The turning half of a robot joint reducer holds the arm and three cranks. Depths are mm below the arm face; angles run from crank 1.

- Arm: 78 register, 4 deep. About 60°, 180° and 300°: M12 at radius 49 (0°) and 68 (0°, ±16°), M10 at radius 80 (±27°). One 6 mm dowel, radius 57.5, at 68.5°.
- Cranks: radius 46.5, 120° apart. Gears 77 across, with circlips down to 16.2. Bearing cups 47 × 12, backs at 25.75, pushing towards the arm.
- Main bearing, bore 148: 26 to 43. Seal lip, 180: 14.5 to 22.5.
- Central shaft: 32 across up to the gears' underside; its pinion, 20 across, drives them.
- End plate at 73; its M12 × 35 screws enter 20 at (53, ±12) and 10 mm taper pins 18 at 40 (first 38), along the 60°, 180° and 300° lines. Two discs orbit 1.5 between 43 and 73.
- Shock 5,390 N m, tilting 2,450 N m.
- 12,000 yearly.

Arm threads and the reach to the end plate share the same three sectors, so one casting does both. Ductile iron is sand cast with posts and pockets, then turned, milled and bored.

Gear pockets 79 mm across and 17 deep clear the gears by 1 mm all round and leave a 4 mm wall to the 180 mm outside. The lands between them take the arm's threads, 18 mm of full thread for M12 and 15 for M10.

Under each land a post runs down to the end plate, with 12 mm of radius round each screw. Its M12 threads are full for 22 mm, 2 past the screw's tip.

The cups press into 46.98 mm seats against circlips in grooves. The main bearing seat, 148.02 mm, meets its 162 mm shoulder in a 1 mm radius, because the tilting moment bends that corner. Seats are ground with the end plate pinned and screwed on, so both ends line up. The screws have play in their holes; the taper pins bring the plate back to its place once the discs are in.

The part in build123d (millimetres):

```python
"""Output carrier. z runs up from the foot of the reducer's case to the arm face at z = 102; crank 1 is on +x."""

import math
from build123d import *

EDGE = 0.5  # broken edges and small lead-ins
LEAD = 1  # lead-in of bearing seats and spigots
ECCENTRIC_W = 15
RING_Z = 29  # underside of the pin ring
MID_Z = RING_Z + ECCENTRIC_W
RING_TOP = MID_Z + ECCENTRIC_W
CRANKS = 3
MODULE = 1
GEAR_TEETH = 75
PINION_TEETH = 18
CRANK_R = MODULE * (GEAR_TEETH + PINION_TEETH) / 2
MAIN_BORE = 148
MAIN_SEAT = MAIN_BORE + 0.02  # m5
MAIN_W = 17
SHOULDER_D = 162  # backs the upper inner ring
SEAT_BLEND = 1  # ground in one with seat and shoulder, which carry the tilting moment
CUP_D = 47
CUP_SEAT = CUP_D - 0.02  # N6, a light press: play of the cups would be backlash at the output
TAPER_W = 15.25
WASHER_T = 2
CUP_BACK = ECCENTRIC_W + WASHER_T + TAPER_W  # from the crank's middle
BORE_CLIP_T = 1.75
BORE_GROOVE_D = 49.5
BORE_GROOVE_W = 1.85
UPPER_CLIP_Z = MID_Z + CUP_BACK
UPPER_GROOVE_Z = UPPER_CLIP_Z + BORE_CLIP_T - BORE_GROOVE_W
FLANGE_T = 18
FLANGE_Z = 17  # height of the spigot that centres the motor plate
FLANGE_TOP = FLANGE_Z + FLANGE_T
CASE_TOP = FLANGE_TOP + 53
CARRIER_D = 180
FACE_Z = CASE_TOP + 14
SEAL_LEAD = (0.8, 1.6)  # across and along the nose that the seal's lip passes
SHOULDER_Z = RING_TOP + MAIN_W
HEAD_Z = SHOULDER_Z + 1  # clears the outer ring
POCKET_D = 79
POCKET_EDGE = 0.3
POCKET_Z = FACE_Z - 17
REGISTER_D = 78  # H7, centres the robot's arm
REGISTER_Z = FACE_Z - 4
WELL_D = 65
INPUT_BORE = 36  # passage for the motor's pinion
LAND_ANGLE = 180 / CRANKS  # lands and posts lie between the cranks
LARGE_THREAD = 12
LARGE_HOLES = ((49, 0), (68, -16), (68, 0), (68, 16))  # radius, and angle from the land's middle
SMALL_THREAD = 10
SMALL_HOLES = ((80, -27), (80, 27))
LOCATOR_D = 6  # H7, for the arm's ISO 8734 dowel
LOCATOR_AT = (57.5, LAND_ANGLE + 8.5)
LOCATOR_DEPTH = 12
PITCH = {10: 1.5, 12: 1.75}  # ISO 261 coarse
TAP_DRILL = {10: 8.5, 12: 10.2}
THREAD_DEPTH = {10: 15, 12: 18}  # of full thread
TAP_LEAD = 2.5  # pitches of unfinished thread beyond it
DRILL_POINT = 140
REAM_STOCK = 0.2
POST_SCREWS = ((53, -12), (53, 12))  # along and across a land
POST_DOWEL = (40, 0)
KEY_DOWEL = (38, 0)  # on the first post, so that the paired halves close one way only
POST_CORNER = 12  # radius round each screw and dowel
PLATE_Z = 1  # the end plate turns clear of the motor plate
SCREW_D = 12  # ISO 4762 M12 x 35
SCREW_L = 35
SCREW_Z = PLATE_Z + SCREW_D + 1
POST_THREAD = SCREW_Z + SCREW_L + 2 - RING_Z  # full thread, to 2 past the screw's tip
DOWEL_D = 10  # small end of an ISO 8736 taper pin
DOWEL_L = 45
DOWEL_TAPER = 1 / 50
DOWEL_PRESS = 0.02  # driven 1 past hand tight
DOWEL_TIP = PLATE_Z + 1 + DOWEL_L
DOWEL_DEPTH = DOWEL_TIP + 2 - RING_Z  # of the taper in the post
UP = (Align.CENTER, Align.CENTER, Align.MIN)
DOWN = (Align.CENTER, Align.CENTER, Align.MAX)


def polar(radius, angle):
    return radius * math.cos(math.radians(angle)), radius * math.sin(math.radians(angle))


def turned(point, angle):
    cos, sin = polar(1, angle)
    return point[0] * cos - point[1] * sin, point[0] * sin + point[1] * cos


def on_lands(points):
    """The given points of one land, on all three."""
    return [turned(point, angle + LAND_ANGLE) for angle in CRANK_ANGLES for point in points]


CRANK_ANGLES = [360 * k / CRANKS for k in range(CRANKS)]
CRANK_POINTS = [polar(CRANK_R, angle) for angle in CRANK_ANGLES]
LARGE_POINTS = on_lands([polar(*hole) for hole in LARGE_HOLES])
SMALL_POINTS = on_lands([polar(*hole) for hole in SMALL_HOLES])
SCREW_POINTS = on_lands(POST_SCREWS)
DOWEL_POINTS = on_lands([KEY_DOWEL])[:1] + on_lands([POST_DOWEL])[1:]


def point_length(diameter, angle=DRILL_POINT):
    return diameter / 2 / math.tan(math.radians(angle / 2))


def tap_depth(thread, length):
    return length + TAP_LEAD * PITCH[thread]


def drill_depth(thread, length):
    return tap_depth(thread, length) + 2 * PITCH[thread]


def taper_bore(z):
    """The diameter of a taper pin's hole, which runs on from the end plate into the post."""
    return DOWEL_D - DOWEL_PRESS + DOWEL_TAPER * (DOWEL_TIP - z)


def half_section(*points):
    """A sketch through (radius, z) points, to revolve about z."""
    with BuildSketch(Plane.XZ) as section:
        with BuildLine():
            Polyline(*points, close=True)
        make_face()
    return section.sketch


def tapped_hole(thread, length):
    """Countersink, thread, tap drill and point, from z = 0 down."""
    major, core, depth, drilled = thread / 2, TAP_DRILL[thread] / 2, tap_depth(thread, length), drill_depth(thread, length)
    with BuildPart() as hole:
        revolve(half_section((0, 0), (major + EDGE, 0), (major, -EDGE), (major, -depth), (core, -depth), (core, -drilled),
                             (0, -drilled - point_length(2 * core))), Axis.Z)
    return hole.part


def dowel_hole(diameter, depth, taper=0):
    """A blind fitted hole of that diameter at its bottom, from z = 0 down."""
    mouth, radius, core = (diameter + taper * depth) / 2, diameter / 2, round(diameter - REAM_STOCK, 1) / 2
    with BuildPart() as hole:
        revolve(half_section((0, 0), (mouth + EDGE, 0), (mouth - taper * EDGE / 2, -EDGE), (radius, -depth), (core, -depth),
                             (core, -depth - LEAD), (0, -depth - LEAD - point_length(2 * core))), Axis.Z)
    return hole.part


def through_bore(diameter, low, high, edge=EDGE):
    """A bore with a lead-in at each end."""
    radius = diameter / 2
    with BuildPart() as bore:
        revolve(half_section((0, low), (radius + edge, low), (radius, low + edge), (radius, high - edge), (radius + edge, high), (0, high)), Axis.Z)
    return bore.part


def post_outlines(corner):
    """Three rounded triangles, the posts, with that radius at their corners."""
    with BuildSketch() as post:
        Polygon(POST_DOWEL, *POST_SCREWS, align=None)
        offset(amount=corner)
    with BuildSketch() as posts:
        with PolarLocations(0, CRANKS, LAND_ANGLE):
            add(post.sketch)
    return posts.sketch


def corner_at(builder, radius, z):
    """The round edge of a revolved body at that place."""
    return builder.edges().filter_by(GeomType.CIRCLE).sort_by_distance((radius, 0, z))[0]


head, seat, shoulder, register, well, bore = (d / 2 for d in (CARRIER_D, MAIN_SEAT, SHOULDER_D, REGISTER_D, WELL_D, INPUT_BORE))
outside = [(seat - LEAD, RING_TOP), (seat, RING_TOP + LEAD), (seat, SHOULDER_Z), (shoulder, SHOULDER_Z), (shoulder, HEAD_Z),
           (head - EDGE, HEAD_Z), (head, HEAD_Z + EDGE), (head, FACE_Z - SEAL_LEAD[1]), (head - SEAL_LEAD[0], FACE_Z)]
inside = [(register + EDGE, FACE_Z), (register, FACE_Z - EDGE), (register, REGISTER_Z), (well, REGISTER_Z), (well, POCKET_Z),
          (bore + EDGE, POCKET_Z), (bore, POCKET_Z - EDGE), (bore, RING_TOP + EDGE), (bore + EDGE, RING_TOP)]
with BuildPart() as carrier:
    revolve(half_section(*outside, *inside), Axis.Z)
    fillet(corner_at(carrier, seat, SHOULDER_Z), SEAT_BLEND)
    with BuildSketch(Plane.XY.offset(RING_Z)):  # posts
        add(post_outlines(POST_CORNER))
    extrude(amount=RING_TOP - RING_Z)
    chamfer(carrier.edges().group_by(Axis.Z)[0], EDGE)
    with BuildSketch(Plane.XY.offset(POCKET_Z)):  # gear pockets
        with Locations(CRANK_POINTS):
            Circle(POCKET_D / 2)
    extrude(amount=FACE_Z - POCKET_Z, mode=Mode.SUBTRACT)
    with Locations([(x, y, FACE_Z) for x, y in CRANK_POINTS]):  # their broken edges
        Cone(POCKET_D / 2 - POCKET_EDGE, POCKET_D / 2 + POCKET_EDGE, 2 * POCKET_EDGE, align=DOWN, mode=Mode.SUBTRACT)
    with Locations(CRANK_POINTS):  # cup seats N6 with DIN 472 grooves
        add(through_bore(CUP_SEAT, RING_TOP, POCKET_Z), mode=Mode.SUBTRACT)
        with Locations((0, 0, UPPER_GROOVE_Z)):
            Cylinder(BORE_GROOVE_D / 2, BORE_GROOVE_W, align=UP, mode=Mode.SUBTRACT)
    with Locations((0, 0, FACE_Z)):  # the arm's threads and dowel
        with Locations(LARGE_POINTS):
            add(tapped_hole(LARGE_THREAD, THREAD_DEPTH[LARGE_THREAD]), mode=Mode.SUBTRACT)
        with Locations(SMALL_POINTS):
            add(tapped_hole(SMALL_THREAD, THREAD_DEPTH[SMALL_THREAD]), mode=Mode.SUBTRACT)
        with Locations(polar(*LOCATOR_AT)):
            add(dowel_hole(LOCATOR_D, LOCATOR_DEPTH), mode=Mode.SUBTRACT)
    with Locations((0, 0, RING_Z)):  # the end plate's threads and dowels
        with Locations(SCREW_POINTS):
            add(tapped_hole(SCREW_D, POST_THREAD), rotation=(180, 0, 0), mode=Mode.SUBTRACT)
        with Locations(DOWEL_POINTS):
            add(dowel_hole(taper_bore(RING_Z + DOWEL_DEPTH), DOWEL_DEPTH, DOWEL_TAPER), rotation=(180, 0, 0), mode=Mode.SUBTRACT)

result = carrier.part
```
